Job: carry a rubber ring tyre and turn with a steel axle, on a table-top car weighing about 130 g.

Take the axle's outer end as zero and measure toward the car. The axle is 2 mm across, with a 0.3 mm chamfer at the end and a knurl of 2.06 mm from 0.5 to 4.1 mm. A plain acetal bearing, 4.8 mm across with a 2.8 mm mouth, starts at 4.8 mm; your part is its outer thrust face and should leave 0.2 mm there. From 9 mm above the axle, the chassis edge stands at 4.2 mm, and the axle floats 0.2 mm each way.

The tyre is a round ring, 21.6 mm inside and 2.6 mm thick, held by its own stretch. A held wheel sees 51 N mm. Owners press the wheel on by hand and won't measure. Plan for 200,000 a year.

Pressed on by hand, the wheel has to find its own place. A 0.3 mm lip at the outer face narrows the bore to 1.4 mm and stops the chamfered axle end. The hub is 4.9 mm long, so it ends at 4.6 mm and leaves the bearing its 0.2 mm.

The material is acetal, which takes the knurl in a 1.99 mm bore. On the bearing, which is acetal too, it is a poor pair that wears faster and may squeak. The load is small enough to accept that: even the car's whole weight, 1.3 N, on the 11.9 mm² where they touch gives only 0.11 MPa, and the wheel turns slowly. The rim is 24 mm across and only 3.8 mm wide. Its inner face lies at 3.5 mm, clear of the chassis edge with the float.

The tyre's groove has a 22.2 mm floor, which stretches the ring by 0.6 mm. It is 0.9 mm deep, and two mould slides form it. Behind the flat face the wheel is dished to a 1.8 mm web, which saves plastic and avoids a thick, slow-cooling centre. Rim and hub have 1 degree of draft.

The part in FreeCAD (millimetres):

```python
"""Wheel. Flat outer face on z = 0, hub toward the car. The axle's outer end, the brief's zero, sits at z = 0.3."""

import math
import FreeCAD as App
import Part
from FreeCAD import Vector

AXLE_D = 2
AXLE_CHAMFER = 0.3
PRESS_BORE = AXLE_D - 0.01  # only the knurl's crests bite, which stretches the acetal by 1 %
LIP_T = 0.3  # the wheel's outer mouth narrows to a seat for the axle's chamfered end
LEAD_IN = 0.3
WHEEL_D, RIM_W, RIM_BORE, WEB_T, HUB_D, HUB_L = 24, 3.8, 19, 1.8, 5.5, 4.9
TYRE_BORE, TYRE_CORD = 21.6, 2.6
GROOVE_D = TYRE_BORE + 0.6  # stretches the tyre
DRAFT = 1


def face_xz(*points):
    """Face in the XZ plane through the given (x, z) corners."""
    corners = [Vector(x, 0, z) for x, z in points]
    return Part.Face(Part.makePolygon(corners + corners[:1]))


def seated_bore_section(diameter, length):
    """Half section of a bore along z with a lead-in at the top, and a lip at z = 0 that stops the shaft's pointed end."""
    r, lip_r = diameter / 2, AXLE_D / 2 - AXLE_CHAMFER
    return face_xz((0, 0), (lip_r, 0), (lip_r, LIP_T), (r, LIP_T + r - lip_r), (r, length - LEAD_IN), (r + LEAD_IN, length), (0, length))


slope = math.tan(math.radians(DRAFT))
bore = seated_bore_section(PRESS_BORE, HUB_L).revolve(Vector(0, 0, 0), Vector(0, 0, 1), 360)
section = face_xz((0, 0), (WHEEL_D / 2, 0), (WHEEL_D / 2, RIM_W), (RIM_BORE / 2, RIM_W), (RIM_BORE / 2 - slope * (RIM_W - WEB_T), WEB_T),
                  (HUB_D / 2 + slope * (HUB_L - WEB_T), WEB_T), (HUB_D / 2, HUB_L), (0, HUB_L))
wheel = section.revolve(Vector(0, 0, 0), Vector(0, 0, 1), 360)
web_edges = [e for e in wheel.Edges if isinstance(e.Curve, Part.Circle) and abs(e.CenterOfMass.z - WEB_T) < 0.01]
wheel = wheel.makeFillet(WEB_T / 4, web_edges)
groove = Part.makeTorus((GROOVE_D + TYRE_CORD) / 2, TYRE_CORD / 2, Vector(0, 0, RIM_W / 2))
wheel = wheel.cut(groove).cut(bore)

result = wheel
Part.show(result)
```
